An oil-filled thruster has a rolling diaphragm at its back, pushed by a spring and piston. It needs a cover that traps the diaphragm, seats the spring and lets the sea in behind the piston.

Measure from the housing's rear face, which is 76 mm across and has four M4 threads on a 68 mm circle. A land of 50 to 56 mm diameter stands 1.5 mm proud of it. The diaphragm lies 1.5 mm thick over that land and hooks round it with a bead of 60 mm outside diameter; it wants about 20 per cent squeeze.

The piston is 44 mm across and rolls in a 50 mm cylinder. Its back edge rests 13 mm behind the face, and moves 7 mm in and 5 mm out, where it must stop. The spring is 24 mm across. It starts 1 mm inside the face, is 38 mm long at rest, and pushes with 42 to 68 N. Sea water, knocks; 80 a year.

Since the sea stands on both sides of this cover, it carries only the spring's 68 N, the diaphragm's squeeze and knocks. The squeeze far exceeds the spring: 500 mm² of rubber over the land, at roughly 2 MPa, pushes with about 1 kN, which is 11 MPa under the four 7 mm screw heads. Acetal is enough, doesn't corrode and turns cleanly from bar.

The bore does most of the work, in steps:
- A 60.4 mm recess, 2.7 mm deep, takes the bead. It leaves 1.2 mm over the land for a 1.5 mm diaphragm, which is the 20 per cent squeeze.
- The 50 mm cylinder runs to 18 mm. Its end ledge stops the piston after 5 mm of outward travel.
- A 25 mm pocket guides the spring to its seat at 37 mm.
- A 10 mm vent passes through the last 5 mm.

Outside, a 6 mm flange carries the four screws. The body behind it is 59 mm across, which leaves a 4.5 mm wall and clears the screw heads by 1 mm. A 22 mm radius rounds the end, so lines slide off.

The part in CadQuery (millimetres):

```python
"""Thruster nose. Vented cover that traps the diaphragm's bead and seats the spring."""

import cadquery as cq

lead_in = 0.5
clearance_of = {2: 2.4, 3: 3.4, 4: 4.5, 5: 5.5, 6: 6.6, 8: 9, 10: 11}
motor_d = 76
motor_pcd = 68
nose_flange, nose_d, nose_length, nose_r = 6, 59, 42, 22
diaphragm_d = 60
diaphragm_bore = 50
diaphragm_seat = 2.7
piston_h = 18
piston_z = 5
piston_crown = 4
piston_back = 5
spring_d = 24
spring_fitted = 38

stop, seat = piston_h - piston_z + piston_back, spring_fitted + piston_crown - piston_z

part = (
    cq.Workplane("XZ")
    .polyline([
        ((diaphragm_d + 0.4) / 2, 0),
        (motor_d / 2 - lead_in, 0),
        (motor_d / 2, lead_in),
        (motor_d / 2, nose_flange - lead_in),
        (motor_d / 2 - lead_in, nose_flange),
        (nose_d / 2, nose_flange),
        (nose_d / 2, nose_length),
        (10 / 2, nose_length),
        (10 / 2, seat),
        ((spring_d + 1) / 2, seat),
        ((spring_d + 1) / 2, stop + lead_in),
        ((spring_d + 1) / 2 + lead_in, stop),
        (diaphragm_bore / 2, stop),
        (diaphragm_bore / 2, diaphragm_seat + lead_in),
        (diaphragm_bore / 2 + lead_in, diaphragm_seat),
        ((diaphragm_d + 0.4) / 2, diaphragm_seat),
    ])
    .close()
    .revolve(360, (0, 0, 0), (0, 1, 0))
    .faces(">Z")
    .edges(cq.selectors.RadiusNthSelector(-1))
    .fillet(nose_r)
)

holes = (
    cq.Workplane("XY")
    .polarArray(motor_pcd / 2, 45, 360, 4)
    .circle(clearance_of[4] / 2)
    .extrude(nose_flange)
)

result = part.cut(holes)
```
